This piece joins a robot's last joint to its tool plate and houses a small circuit board. Zero is the joint's front face; the tool is toward -z.

Joint side: a Ø59.97 output flange seats at z = -8, with eight radial M3 at z = -3.3, the first at 22.5°, and a 2.5 mm dowel at radius 26.5, 11°. A rubber ring sits on Ø68 from z = -7 to 0, and a fixed ring of 68.6 bore surrounds z = 0 to 2.5.

Tool side: the plate is Ø62.97 with its back at z = -34 and its face at -53. 13 mm of it go inside, with four radial M3 at z = -40, the first at 15°, and a 2.5 mm pin at radius 28, 60°. The plate carries a Ø49 board, and an O-ring of 1.5 mm cord at z = -36.6 that seals in this piece's bore.

An M8 x 0.5 socket with an 8 mm stud sits in the side at z = -18, 310°. It seals by an O-ring under its hexagon, which is 10 mm across flats and 11.5 over the corners. Load: 150 N, 100 mm beyond the plate. IP54, 1,000 a year.

It is a stepped sleeve, so I turn it from 6061-T6 bar and drill it.

The outside is 74 mm, down to 68 where the rubber ring sits. From the tool side, the bore is 63 for the plate, 51 for the board, 48 through a 5 mm ledge, then 60 for the joint's flange. The board has 1 mm all round.

The step from 63 to 51 stops the plate and has room for its pin. The thick wall beside the board also gives the socket's thread 10.8 mm of metal for an 8 mm stud. A Ø13 flat, cut 0.7 mm deep, seats the socket's seal on the round side.

The plate's O-ring seals in the 63 bore, behind the plate's screws. On its way in it crosses their four holes, whose inner edges could cut it if they were sharp, so I round them by 0.3 mm. The rounding ends at z = -38, 1.4 mm from the middle of the seated ring.

The load makes 150 x 0.153 = 23 N m at the joint's face. The 4 mm spigot wall there sees about 2.3 MPa after its eight countersunk holes.

The part in CadQuery (millimetres):

```python
"""Flange body."""

import math
import cadquery as cq

FLANGE_REACH = 100
PIN_PLAY = 0.02
LEAD = 0.5
CLEARANCE = {3: 3.4}
SUNK_HEAD = 2.24                                    # ISO 10642, times the thread
PORT_Z, BAND = 47, 7
# spigot and output flange
SPIGOT_D, SOCKET_D, LEDGE_D, TUCK, LEDGE_Z, SCREW, COUNT = 68, 60, 48, 2.5, -8, 3, 8
DOWEL, DOWEL_R, DOWEL_ANGLE = (2.5, 8), 26.5, 11
LEDGE_T = 5
RIM_START = 180 / COUNT
DOWEL_DEPTH = 0.6 * DOWEL[1]
TOOL_D, TOOL_PILOT, TOOL_PROUD, TOOL_T = 74, 63, 6, 19
FACE_Z = PORT_Z - FLANGE_REACH
TOOL_SCREW_Z, TOOL_SCREW_ANGLE = 13, 15
TOOL_SCREW_EDGE = 0.3                               # rounds the screw holes' inner edges, which the plate's O-ring crosses
TOOL_ROOM = 51
TOOL_PIN_R, TOOL_PIN_ANGLE = 28, 60                 # clocks the plate in the body
OUTLET_Z = -18
OUTLET_ANGLE = 310
OUTLET_THREAD = 8
OUTLET_FLAT = 13
OUTLET_SUNK = 0.7


def polar(r, angle, z=0.0):
    a = math.radians(angle)
    return (r * math.cos(a), r * math.sin(a), z)


def radial(d, count, start, z):
    """Planes on a cylinder whose normals look outward."""
    angles = [start + k * 360 / count for k in range(count)]
    return [cq.Plane(origin=polar(d / 2, a, z), xDir=(0, 0, 1), normal=polar(1, a)) for a in angles]


def countersunk(d, depth):
    """The tool for a countersunk hole, down from z = 0."""
    r, head = CLEARANCE[d] / 2, SUNK_HEAD * d / 2
    return (
        cq.Workplane("XZ")
        .polyline([(0, -depth), (r, -depth), (r, r - head), (head + 1, 1), (0, 1)])
        .close()
        .revolve(360, (0, 0), (0, 1))
        .val()
    )


BOTTOM_Z, SEAT_Z = FACE_Z + TOOL_PROUD, FACE_Z + TOOL_T
OUTSIDE = [
    (TOOL_D / 2 - LEAD, BOTTOM_Z),
    (TOOL_D / 2, BOTTOM_Z + LEAD),
    (TOOL_D / 2, -BAND - LEAD),
    (TOOL_D / 2 - LEAD, -BAND),
    (SPIGOT_D / 2, -BAND),
    (SPIGOT_D / 2, TUCK - LEAD),
    (SPIGOT_D / 2 - LEAD, TUCK),
]
INSIDE = [
    (TOOL_PILOT / 2 + LEAD, BOTTOM_Z),
    (TOOL_PILOT / 2, BOTTOM_Z + LEAD),
    (TOOL_PILOT / 2, SEAT_Z),
    (TOOL_ROOM / 2 + LEAD, SEAT_Z),
    (TOOL_ROOM / 2, SEAT_Z + LEAD),
    (TOOL_ROOM / 2, LEDGE_Z - LEDGE_T),
    (LEDGE_D / 2 + LEAD, LEDGE_Z - LEDGE_T),
    (LEDGE_D / 2, LEDGE_Z - LEDGE_T + LEAD),
    (LEDGE_D / 2, LEDGE_Z - LEAD),
    (LEDGE_D / 2 + LEAD, LEDGE_Z),
    (SOCKET_D / 2, LEDGE_Z),
    (SOCKET_D / 2, TUCK - LEAD),
    (SOCKET_D / 2 + LEAD, TUCK),
]
RIM_SCREWS = radial(SPIGOT_D, COUNT, RIM_START, 0.2 - BAND / 2)
TOOL_SCREWS = radial(TOOL_D, 4, TOOL_SCREW_ANGLE, FACE_Z + TOOL_SCREW_Z)
OUTLET_PLACE = radial(TOOL_D - 2 * OUTLET_SUNK, 1, OUTLET_ANGLE, OUTLET_Z)[0]
TOOL_PIN_ROOM = DOWEL[1] - DOWEL_DEPTH + 1

piece = cq.Workplane("XZ").polyline(OUTSIDE + INSIDE[::-1]).close().revolve(360, (0, 0), (0, 1))

rim_screw = countersunk(SCREW, (SPIGOT_D - SOCKET_D) / 2 + 1)
for place in RIM_SCREWS:
    piece = piece.cut(rim_screw.moved(place.location))

piece = piece.cut(
    cq.Workplane("XY", origin=polar(DOWEL_R, DOWEL_ANGLE, LEDGE_Z))
    .circle((DOWEL[0] + 0.1) / 2)
    .extrude(-TOOL_PIN_ROOM)
)

tool_screw = countersunk(3, (TOOL_D - TOOL_PILOT) / 2 + 1)
for place in TOOL_SCREWS:
    piece = piece.cut(tool_screw.moved(place.location))


def on_pilot(edge):
    p = edge.positionAt(0.5)
    return edge.geomType() == "BSPLINE" and abs(math.hypot(p.x, p.y) - TOOL_PILOT / 2) < 0.1


# of the curved edges, only these holes' inner ones lie on the plate's bore
piece = piece.edges().filter(on_pilot).fillet(TOOL_SCREW_EDGE)

piece = piece.cut(
    cq.Workplane("XY", origin=polar(TOOL_PIN_R, TOOL_PIN_ANGLE, SEAT_Z))
    .circle((DOWEL[0] + PIN_PLAY) / 2)
    .extrude(TOOL_PIN_ROOM)
)

piece = piece.cut(cq.Workplane(OUTLET_PLACE).circle(OUTLET_FLAT / 2).extrude(2 * OUTLET_SUNK))
piece = piece.cut(
    cq.Workplane(OUTLET_PLACE).circle(OUTLET_THREAD / 2).extrude(-((TOOL_D - TOOL_ROOM) / 2 + 1))
)

result = piece
```
